The palm side of a robot hand needs a closure under its metal frame, to keep fingers and objects out of the works and to carry two bonded rubber pads. From a datum 68 mm on the elbow side of the wrist axis (x toward the elbow, y toward the little finger), M2 countersunk screws pass up through the frame at (-130, -9.3), (-124.5, 13), (-65, 22) and (-63, -28); the back cover's edge lies 1.4 mm above the frame's flat underside, and one more M2 screw comes through its 1.5 mm wall on the thumb side at (-74.7, -42), 4.5 mm above that underside. The thumb swings into the palm through the cover's edge: its hinge is centred at (-93, -40.3), 8.7 mm above the underside, with the thumb splayed 52° from the fingers, and its root is 19 mm wide there, plus a 3.2 mm hook on the finger side. The finger roots leave over the frame's edge, so the cover's rim may not rise above the underside there. The palm may reach 6 mm below the frame at the heel but only 2 mm at the finger roots, where the fingers fold in, and grips press on it with some 40 N. The run is 100 a year, for dry rooms.

A curved shell at 100 a year doesn't pay for a mould, so it is laser sintered in black PA12 with a 1.5 mm wall.

At the finger roots the floor lies directly against the frame. The grip's 40 N go straight into metal there, and the cover reaches only 1.5 mm below it. Toward the heel the floor slopes down at 13° until it is 5.5 mm below the frame. Two bosses, 5.6 mm across and 4 mm high, bridge that space at the heel screws, so tightening them doesn't bend the floor.

All four heads are countersunk from the palm side, and the pads are bonded over them. That gives a clean grip surface, but the pads must be peeled off for repair.

On the thumb side a tab 6 mm wide and 3 mm thick rises behind the back cover's wall. It holds a melted-in M2 insert for the side screw.

The model, in CadQuery:

```python
"""Palm cover. x and y run from the brief's datum, z toward the back of the hand; the frame's underside is at z = -38.5."""

from math import radians, sin
import cadquery as cq

CLEARANCE = {2: 2.4, 2.5: 2.9, 3: 3.4, 4: 4.5, 6: 6.6}
SUNK_HEAD = 2.24  # ISO 10642 head over thread diameter
WALL, PALM_Z, BALL_Z, PALM_RAMP, PALM_EDGE, COVER_SPLIT = 1.5, -44, -40, (-98, 13), 2.5, -37.2  # the heel thins out, from x at that angle, to the finger roots
PALM_PLAN = [(-24, -26.5), (-24, 23.5), (-66, 37), (-102, 48), (-110, 44), (-113, 30.2), (-128, 30.2), (-130, 14.2),
             (-142.5, 12), (-142, -12.5), (-136, -36), (-104, -36), (-86, -45.5)]
BALL_SCREWS, HEEL_COVER_SCREWS, COVER_BOSS = [(-130, -9.3), (-124.5, 13)], [(-65, 22), (-63, -28)], 5.6
SCOOP_Y, SCOOP, SCOOP_WAY = -36, [(-150, -31), (-119, -33.5), (-93, -46.5), (-150, -46.5)], (0.5, 1, -0.87)  # the edge between index and thumb
SCOOP_R = 25  # at the scoop's second corner
ROOT_OPENING = (-133, -103.5, 15, 50, 17.5)  # x, y and height of the opening for the ring and little fingers' roots
THUMB_OPENING, KNUCKLE_PLAY = (-12.5, 20, -13.5, 10), 0.4  # in the thumb hinge's frame; its palm side
SIDE_SCREW_AT = (53, -34)
SIDE_TAB = (6, 3)
FRAME_T = 3
KNUCKLE_Z = -26.5
FINGERS = {"index": (-150, -26.3, 14, -10), "middle": (-153, 1.2, 2.5, 1)}  # x, y, fan, spread
FINGER_W = 16
BELLY_Z = -9
STEM_L = 7.5
SPREAD_X = -22.5
THUMB_AT = (-93, -40.3, -29.8)
THUMB_SPLAY = 52
PLATE_Z = KNUCKLE_Z + BELLY_Z
FRAME_Z = PLATE_Z - FRAME_T


def inset(plan, by):
    """The corners of an anticlockwise plan, with each side moved inward."""
    sides = [(cq.Vector(*b) - cq.Vector(*a)).normalized() for a, b in zip(plan, plan[1:] + plan[:1])]
    normals = [cq.Vector(-s.y, s.x) for s in sides]
    corners = [cq.Vector(*p) + (a + b) * (by / (1 + a.dot(b))) for p, a, b in zip(plan, normals[-1:] + normals, normals)]
    return [(c.x, c.y) for c in corners]


def sunk(d, depth):
    """The room of a countersunk screw that goes up from its head's end at z = 0."""
    head, hole = SUNK_HEAD * d / 2, CLEARANCE[d] / 2
    return (
        cq.Workplane("XZ")
        .polyline([(0, -1), (head, -1), (head, 0), (hole, head - hole), (hole, depth), (0, depth)])
        .close()
        .revolve(360, (0, 0, 0), (0, 1, 0))
    )


def palm_block(z, wall):
    """The palm's plan raised from z, with its lower edge rounded."""
    return (
        cq.Workplane("XY", origin=(0, 0, z + wall))
        .polyline(inset(PALM_PLAN, wall))
        .close()
        .extrude(-z)
        .edges("<Z")
        .fillet(PALM_EDGE - wall)
    )


def scoop(wall):
    corners = [cq.Vector(x, SCOOP_Y, z + 1.35 * wall) for x, z in SCOOP]
    profile = cq.Face.makeFromWires(cq.Wire.makePolygon(corners, close=True))
    profile = profile.fillet2D(SCOOP_R, [v for v in profile.Vertices() if abs(v.X - SCOOP[1][0]) < 0.01])
    way = cq.Vector(*SCOOP_WAY).normalized() * 25
    return cq.Workplane(obj=cq.Solid.extrudeLinear(profile.translate(way * -1), way * 2))


def hand_form(wall):
    """The outside of the palm, or with a wall the room inside it."""
    above_ramp = (
        cq.Workplane("XY", origin=(0, 0, wall))
        .rect(400, 200)
        .extrude(100)
        .rotate((0, 0, 0), (0, 1, 0), PALM_RAMP[1])
        .translate((PALM_RAMP[0], 0, PALM_Z))
    )
    heel = palm_block(PALM_Z, wall).intersect(above_ramp)
    return palm_block(BALL_Z, wall).union(heel).cut(scoop(wall))


cover = hand_form(0).cut(hand_form(WALL))
cover = cover.cut(cq.Workplane("XY", origin=(0, 0, COVER_SPLIT - 0.1)).rect(400, 200).extrude(60))

# openings for the fingers and the thumb
half = FINGER_W / 2 + KNUCKLE_PLAY
for x, y, fan, spread in FINGERS.values():
    sway = -(SPREAD_X + STEM_L) * sin(radians(spread))
    left, right = min(sway, 0) - half, max(sway, 0) + half
    cover = cover.cut(
        cq.Workplane("XY", origin=(0, 0, FRAME_Z))
        .moveTo(SPREAD_X / 2, (left + right) / 2)
        .rect(-SPREAD_X, right - left)
        .extrude(FRAME_T)
        .rotate((0, 0, 0), (0, 0, 1), 180 + fan)
        .translate((x, y, 0))
    )

x0, x1, y0, y1, height = ROOT_OPENING
cover = cover.cut(
    cq.Workplane("XY", origin=(0, 0, FRAME_Z)).moveTo((x0 + x1) / 2, (y0 + y1) / 2).rect(x1 - x0, y1 - y0).extrude(height)
)

u0, u1, v0, v1 = THUMB_OPENING
cover = cover.cut(
    cq.Workplane("XY")
    .moveTo((u0 + u1) / 2, (v0 + v1) / 2)
    .rect(u1 - u0, v1 - v0)
    .extrude(PALM_Z)
    .edges("|Z")
    .fillet(2)
    .rotate((0, 0, 0), (0, 0, 1), 180 + THUMB_SPLAY)
    .translate(THUMB_AT)
)

# screws
cover = cover.union(
    cq.Workplane("XY", origin=(0, 0, FRAME_Z))
    .pushPoints(HEEL_COVER_SCREWS)
    .circle(COVER_BOSS / 2)
    .extrude(-(FRAME_Z - PALM_Z - WALL))
)
for z, places in ((BALL_Z, BALL_SCREWS), (PALM_Z, HEEL_COVER_SCREWS)):
    for x, y in places:
        cover = cover.cut(sunk(2, FRAME_Z - PALM_Z).translate((x, y, z)))

# side tab, on the inside of the thumb's wall
along = cq.Vector(*PALM_PLAN[0]) - cq.Vector(*PALM_PLAN[-1])
THUMB_WALL = cq.Plane(origin=(*PALM_PLAN[0], 0), xDir=along, normal=along.cross(cq.Vector(0, 0, 1)))
side_tab = (
    cq.Workplane(THUMB_WALL)
    .workplane(offset=-WALL)
    .center(-SIDE_SCREW_AT[0], SIDE_SCREW_AT[1])
    .moveTo(0, -3)
    .rect(SIDE_TAB[0], 12)
    .moveTo(0, 0)
    .circle(1.5)  # for an M2 insert
    .extrude(-SIDE_TAB[1])
)

result = cover.union(side_tab)
```
